In the autoclave's lid a small pin rises with the first steam and blocks the lid's lock. We need 4,000 a year.

The datum is the floor of the pocket where the pin's head rests; the axis leans 9° from vertical. The pocket is 7.5 mm across. Its floor is 3 mm thick, with a 6 mm bore. Under it a silicone seal, 18 mm across, 2 mm thick, with a 2.8 mm hole and a mass of 0.6 g, travels with the pin and shuts the vents when it meets the floor's underside. The travel is 5 mm. A locking plate slides across, its lower edge at least 6.8 mm and at most 7.9 mm above the datum. With the pin down it must pass; with the pin up it must be caught by 3 mm or more. Pin and seal may weigh 2.2 g. Wet steam, 126 °C. The pin must fall back by its own weight.

The weight limit picks the material. This pin has a volume of 0.48 cm³: 1.3 g in aluminium, 3.8 g in stainless steel. With the 0.6 g seal, aluminium makes 1.9 g. I turn it from 6061 bar and anodise it against wet steam.

The head is 7 mm across and 6.2 mm high. Down, it stays 0.6 mm below the locking plate. Up by 5 mm, it stands at 11.2 mm, at least 3.3 mm past the plate's lower edge.

The shank is 5.5 mm in the 6 mm bore. That loose fit lets the pin drop by its weight, even at a 9° lean.

The seal sits in a groove 3.5 mm in diameter and 2 mm wide, so its 2.8 mm hole grips. The groove's top is 8 mm below the head, which is the 3 mm floor plus the 5 mm travel. A 1.5 mm collar below keeps the seal on; the seal stretches over it during assembly.

The model, in CadQuery:

```python
"""Float pin."""

import cadquery as cq

SEAL_T = 2
EDGE = 0.5
FLOAT_LIFT = 5
FLOAT_WEB = 3
FLOAT_BORE = 6
FLOAT_HEAD, FLOAT_GROOVE = (7, 6.2), (3.5, -FLOAT_WEB - FLOAT_LIFT - SEAL_T, -FLOAT_WEB - FLOAT_LIFT)


def stud(d, tip, lead=EDGE):
    """A round step with a chamfered tip."""
    return (
        cq.Workplane("XY")
        .circle(d / 2)
        .extrude(tip)
        .faces(">Z" if tip > 0 else "<Z")
        .edges()
        .chamfer(lead)
    )


def groove(d, z0, z1):
    return cq.Workplane("XY", origin=(0, 0, z0)).circle(20).circle(d / 2).extrude(z1 - z0)


result = (
    stud(FLOAT_HEAD[0], FLOAT_HEAD[1], 0.2)
    .union(stud(FLOAT_BORE - 0.5, FLOAT_GROOVE[1] - 1.5))
    .cut(groove(*FLOAT_GROOVE))
)
```
